A hardened pin, 4.96 mm across, shoots weld studs forward through a split receiver at about 0.6 m/s, 30 times a minute. Needed: its front guide, as a part that a fitter can replace. 400 a year, plus spares.

- The two halves of the receiver form a round seat 10 mm wide. Measured from the receiver's rear face, a plug fills it up to 5 mm; the straight part of the seat ends at 14.5, and the studs' track passes beyond.
- Drawn back, the pin's tip stops at 12.5 and must still be guided.
- An M3 set screw presses on this part from above, at 12.
- Oil is scarce, and some dust comes in with the studs.

Since it is meant to wear instead of the pin, this is a plain bush of phosphor bronze, which runs against hardened steel with little oil. It is turned from bar and reamed, so its bore is round and smooth.

The outside is 9.96 mm, a slip fit in the seat: with the receiver open and the pin drawn out, it lifts out by hand. The bore is 5 mm, 0.04 over the pin.

At 9.5 mm it uses the whole straight part of the seat. That is nearly two pin diameters of guidance, and the retracted pin still stands 7.5 mm deep in it, so it always finds its way forward again.

The set screw meets the wall 7 mm from the rear end, where the bronze is 2.5 mm thick, and needs only a light turn. Edges are broken by 0.3 at the rear and on the outside.

The model, in CadQuery:

```python
"""Guide sleeve. Guides the loading pin; the set screw in the receiver's upper half holds it.

Stations run forward along the whole welding head; the receiver's rear face is at 287.5.
The solid's origin is on the axis at the sleeve's rear end, 5 mm ahead of that face, and +y is forward.
"""

import cadquery as cq

BREAK = 0.3  # broken edge
PLAY = 0.04  # running, slip and bonded fits, taken off the shaft
PIN_D = 5
GUIDE_SLEEVE_D, GUIDE_SLEEVE_END = 10, 302
RECEIVER_Y = (287.5, 333)
TANG_L = 5

GUIDE_SLEEVE_Y = RECEIVER_Y[0] + TANG_L

d = GUIDE_SLEEVE_D - PLAY
sleeve = (
    cq.Workplane("XZ")
    .circle(d / 2)
    .circle(PIN_D / 2)
    .extrude(-(GUIDE_SLEEVE_END - GUIDE_SLEEVE_Y))
    .faces("<Y")
    .edges()
    .chamfer(BREAK)
    .faces(">Y")
    .edges(cq.selectors.RadiusNthSelector(-1))
    .chamfer(BREAK)
)

result = sleeve
```
